This is the floor of a 1,000 kg cart's welded frame, 100 a year, inside a skin of 1,076 × 876 mm with 130 mm corners and ends bowed at 1,720 mm. From the centre (X lengthwise, Y across) it must clear 8 mm nuts at (±350, ±438), (±511, ±306), (±526, ±202) and (±537, ±68), casters sweeping 196 mm circles at (±390, ±290), drive wheels with their gearboxes within X ±92, Y ±(217 to 385), their motors within X −198 to −62, Y ±(231 to 291), and a camera's 50 mm view at the centre. It holds a battery with a 108 × 312 mm plinth at (−128, 0), M12 rods, screwed into tapped pads welded on top, at (−135 and −180, ±312.5), and M5 screws for an electrics panel, open below, at (71 and 251, ±180), wheel guards at (±127, ±349 and ±381), a camera bracket at (±15, ±75) and scanners at (±480, ±38).

Nearly every edge here is set by something that passes through, so I cut the plate by laser from 6 mm S235, which welds readily to the ribs.

- The outline stays 3 mm inside the skin's outer face, at 1,070 × 870 mm, with 18 mm notches round the nuts.
- The caster openings are 204 mm, which leaves 4 mm all round.
- Wheel and motor share one stepped opening on each side. The motor has 3 mm at its outer side and the wheel's unit 3 mm at its inner side, the tightest places.
- The battery's opening is 2 mm larger than its plinth, so the plate locates the pack.
- A 184 × 344 mm window lies under the electrics panel.
- Four 140 × 113 mm windows near the ends save 2.9 kg and leave 20 mm of land beside the caster openings.

Six millimetres holds seven turns of an M5 thread, so no nuts are needed below. The threads are cut after welding, when the plate has stopped moving.

CAD program (CadQuery, mm):

```python
"""Base plate."""

import math
import cadquery as cq

LENGTH = 1100
WIDTH = 900


def sin(degrees):
    return math.sin(math.radians(degrees))


def cos(degrees):
    return math.cos(math.radians(degrees))


def pair(x, y):
    return [(-x, y), (x, y)]


def four(x, y):
    return pair(x, -y) + pair(x, y)


def about(centre, spots):
    return [(centre[0] + x, centre[1] + y) for x, y in spots]


BUMPER_OUT = 12
BUMPER_SCREW_X, BOW_SCREWS = 350, 4
HALF_L, HALF_W = LENGTH / 2 - BUMPER_OUT, WIDTH / 2 - BUMPER_OUT
CORNER_R, END_ANGLE, END_FLAT, SEAM_AT = 130, 9, 60, 45
BOW_R = (HALF_W - CORNER_R * (1 - sin(END_ANGLE)) - END_FLAT * cos(END_ANGLE)) / sin(END_ANGLE)
SIDE_X = HALF_L - CORNER_R * cos(END_ANGLE) - END_FLAT * sin(END_ANGLE) - BOW_R * (1 - cos(END_ANGLE))
MID_SIDE = (0, -HALF_W, 0)
CORNER, BOW = (CORNER_R, 90 - END_ANGLE), (BOW_R, 2 * END_ANGLE)
TO_FLAT = [SIDE_X, CORNER]
TO_BOW = TO_FLAT + [END_FLAT]
ROUND_END = [CORNER, END_FLAT, BOW, END_FLAT, CORNER]
BUMPER_SCREWS = [[BUMPER_SCREW_X], TO_FLAT + [SEAM_AT / 2], *(TO_BOW + [(BOW_R, END_ANGLE * (2 * k + 1) / BOW_SCREWS)] for k in range(BOW_SCREWS)),
                 TO_BOW + [BOW, END_FLAT - SEAM_AT / 2], [SIDE_X, *ROUND_END, SIDE_X - BUMPER_SCREW_X]]
BASE_T = 6
BASE_GAP = 3
BASE_WINDOWS = [(315, 455, 55, 168)]
NUT_NOTCH = 18
CASTER_X = 390
CASTER_Y = 290
CASTER_OPENING = 204
ARM_Y = 312.5
SPRING_XS = (-135, -180)
GUARD_Y = 365
GUARD_SCREWS = four(127, 16)
WHEEL_OPENING, MOTOR_OPENING = (-108, 108, 214, 400), (-212, -90, 224, 294)
BATTERY_X = -128
BATTERY_L = 140
BATTERY_W = 344
BATTERY_PLINTH = 16
DRIVE_PANEL_X = 161
DRIVE_PANEL_SCREWS = four(90, 180)
PANEL_WINDOW = (184, 344)
READER_HOLE = 56
READER_FEET = four(15, 75)
SCANNER_X = 466
SCANNER_FEET = [(14, -38), (14, 38)]


def after(spot, runs):
    """The x, y and heading that a row of straights and turns leads to."""
    x, y, way = spot
    for run in runs:
        radius, turn = run if isinstance(run, tuple) else (0, 0)
        chord = 2 * radius * sin(abs(turn) / 2) if turn else run
        x, y, way = x + chord * cos(way + turn / 2), y + chord * sin(way + turn / 2), way + turn
    return x, y, way


def beside(spot, off):
    x, y, way = spot
    return x + off * sin(way), y - off * cos(way)


def plan(off):
    spot = (-SIDE_X, -HALF_W, 0)
    outline = cq.Workplane("XY").moveTo(*beside(spot, off))
    for run in 2 * [2 * SIDE_X, *ROUND_END]:
        end = after(spot, [run])
        if isinstance(run, tuple):
            middle = after(spot, [(run[0], run[1] / 2)])
            outline = outline.threePointArc(beside(middle, off), beside(end, off))
        else:
            outline = outline.lineTo(*beside(end, off))
        spot = end
    return outline.close()


def box_between(x0, x1, y0, y1):
    return ((x0 + x1) / 2, (y0 + y1) / 2), (x1 - x0, y1 - y0)


def both_ends(spots):
    return spots + [(-x, -y) for x, y in spots]


def both_sides(spots):
    return [(x, side * y) for side in (-1, 1) for x, y in spots]


SPRINGS = both_sides([(x, ARM_Y) for x in SPRING_XS])
BASE_TAPS = {5: both_sides(about((0, GUARD_Y), GUARD_SCREWS)) + about((DRIVE_PANEL_X, 0), DRIVE_PANEL_SCREWS) + READER_FEET + both_ends(about((SCANNER_X, 0), SCANNER_FEET))}


def windows(size, radius, spots):
    """Round-cornered blocks to cut from the plate."""
    return cq.Workplane("XY").pushPoints(spots).rect(*size).extrude(BASE_T).edges("|Z").fillet(radius)


plate = plan(-BASE_GAP).extrude(BASE_T)

for centre, size in (box_between(*WHEEL_OPENING), box_between(*MOTOR_OPENING)):
    plate = plate.cut(windows(size, 8, both_sides([centre])))
plate = plate.cut(windows((BATTERY_L - 2 * BATTERY_PLINTH + 2, BATTERY_W - 2 * BATTERY_PLINTH + 2), 8, [(BATTERY_X, 0)]))
plate = plate.cut(windows(PANEL_WINDOW, 20, [(DRIVE_PANEL_X, 0)]))
for centre, size in (box_between(*window) for window in BASE_WINDOWS):
    plate = plate.cut(windows(size, 20, four(*centre)))

# Circles from {diameter: spots}.
HOLES = {
    CASTER_OPENING: four(CASTER_X, CASTER_Y),
    READER_HOLE: [(0, 0)],
    NUT_NOTCH: both_ends([beside(after(MID_SIDE, runs), 0) for runs in BUMPER_SCREWS]),
    **BASE_TAPS,
    14: SPRINGS,
}
for d, spots in HOLES.items():
    plate = plate.cut(cq.Workplane("XY").pushPoints(spots).circle(d / 2).extrude(BASE_T))

result = plate
```
